The customer's carriage joint, threaded M12 x 1.25 and locked by a 6 mm thick nut, has to be joined to the hollow rod of an electric cylinder. The rod's front face is the datum: behind it the rod, 29.93 mm outside before chroming, has an M24 x 1.5 thread 19 mm deep. The joint passes on 513 N either way and up to 5 kN in a crash, the part must be held by a spanner while the joint is tightened, and the front cover with its 30 mm bush and its wiper must come off over it; dry halls, 800 a year.

Since the cover has to pass over it, nothing on this part may be larger than the rod. The collar against the rod's face is 29.8 mm across and the head 29 mm, both with eased edges so that they do not cut the wiper.

I turn it in one piece from C45 bar and nickel plate it. The M24 shank is 18 mm long, 1 mm short of the rod's thread, so the collar seats first. The M12 x 1.25 stud is 32 mm long, which leaves 23.5 mm for the joint beyond the thread relief and the lock nut.

Four flats, 26 mm across and 8 mm long, take the spanner. Four rather than two give a grip every quarter turn in a cramped machine, and round land remains between them.

The weakest section is the 10.2 mm relief at the stud's root. Its 82 mm² sees 6 MPa in service and 61 MPa at 5 kN.

The part in build123d (millimetres):

```python
"""Rod end."""

from build123d import *

LEAD_IN = 0.5
EDGE = 0.3
ROD_D = 30
END_THREAD = 24
END_SHANK_L = 18
END_RELIEF_W = 3.15
END_RELIEF_D = 21.6
COLLAR_D, COLLAR_L = 29.8, 2  # bush and wiper pass over it, so the front cover comes off with the rod end in place
HEAD_D = 29
HEAD_L = 10
HEAD_FLATS = 26
STUD_D = 12
STUD_L = 32
STUD_RELIEF_D = 10.2
STUD_RELIEF_W = 2.5
STUD_TIP = -HEAD_L - STUD_L
END_FRONT = [(STUD_D - 2.4, STUD_TIP), (STUD_D, STUD_TIP + 1.2), (STUD_D, -HEAD_L), (HEAD_D - 1.6, -HEAD_L), (HEAD_D, 0.8 - HEAD_L),
             (HEAD_D, -COLLAR_L), (COLLAR_D, LEAD_IN - COLLAR_L), (COLLAR_D, -EDGE)]
END_REAR = [(END_THREAD - 2, END_SHANK_L), (END_THREAD, END_SHANK_L - 1), (END_THREAD, 0), (COLLAR_D - 2 * EDGE, 0), (COLLAR_D, -EDGE)]


def turned(outline, bore=0):
    """Half section between an outline and a plain bore, to revolve about z; with bore None the outline closes on itself."""
    closing = [] if bore is None else [(bore, outline[-1][1]), (bore, outline[0][1])]
    with BuildSketch(Plane.XZ) as section:
        with BuildLine():
            Polyline(*[(d / 2, z) for d, z in [*outline, *closing]], close=True)
        make_face()
    return section.sketch


def band(outer, inner, z, width):
    """Half section of a plain ring or groove."""
    return turned([(outer, z), (outer, z + width)], inner)


with BuildPart() as end:
    revolve(turned(END_FRONT + END_REAR[-2::-1]), Axis.Z)
    revolve(band(ROD_D, END_RELIEF_D, 0, END_RELIEF_W), Axis.Z, mode=Mode.SUBTRACT)
    revolve(band(ROD_D, STUD_RELIEF_D, -HEAD_L - STUD_RELIEF_W, STUD_RELIEF_W), Axis.Z, mode=Mode.SUBTRACT)
    with BuildSketch(Plane.XY.offset(-HEAD_L)):  # four spanner flats
        Circle(ROD_D)
        Rectangle(HEAD_FLATS, HEAD_FLATS, mode=Mode.SUBTRACT)
    extrude(amount=HEAD_L - COLLAR_L, mode=Mode.SUBTRACT)

result = end.part
```
